- Where it works: inside a robot arm's spring balancer, packed with grease and closed by a steel lid.
- What it must do: keep the innermost coil spring from bowing inwards near the lid.
- Datum: the lid's flat inner face, a ring out to 114 mm diameter. A spigot of 97.6 mm diameter stands 30 mm out from it, and the part is fixed here for good.
- The spring has an inside diameter of 116 mm and a mean diameter of 130 mm. It is 655 mm long when free, and its end sits 18 mm behind the datum.
- A piston compresses the spring. At the arm's hard stop its flat face comes within 181 mm of the datum, and an 80 mm boss on it within 170 mm.
- A 40 mm rod slides along the axis.
- Load: only light side contact if the spring bows.
- Yearly need: 200.

A spring 655 mm long on a 130 mm mean diameter has a ratio of 5.0. Springs with flat, held ends start to bow at about 5.2, so this one is stable with little to spare and deserves a guide.

The guide is a plain tube over the lid's spigot. Its 98 mm bore slips over the 97.6 mm spigot, which centres it. The outside is 104 mm, 6 mm clear of the coils all round, so it touches only a spring that bows. It also leaves 5 mm of the lid's face free for a weld.

Length is limited by the piston. At 160 mm the tube ends 21 mm short of the piston's face and 10 mm short of its boss at the hard stop.

The load is light, so a 3 mm wall of mild steel is enough, and it welds readily to the lid. Tube of 104 mm outside and 98 mm bore is not a stock size, so the part is bored and turned from seamless tube of 108 mm with an 8 mm wall, and cut to length.

The model, in CadQuery:

```python
"""Guide tube."""

import cadquery as cq

GUIDE_TUBE = (98, 104, 160)


def sleeve(bore, outside, width):
    """A plain tube from z = 0, its end on the lid's face, up to its free end."""
    return cq.Workplane("XY").circle(outside / 2).circle(bore / 2).extrude(width)


result = sleeve(*GUIDE_TUBE)
```
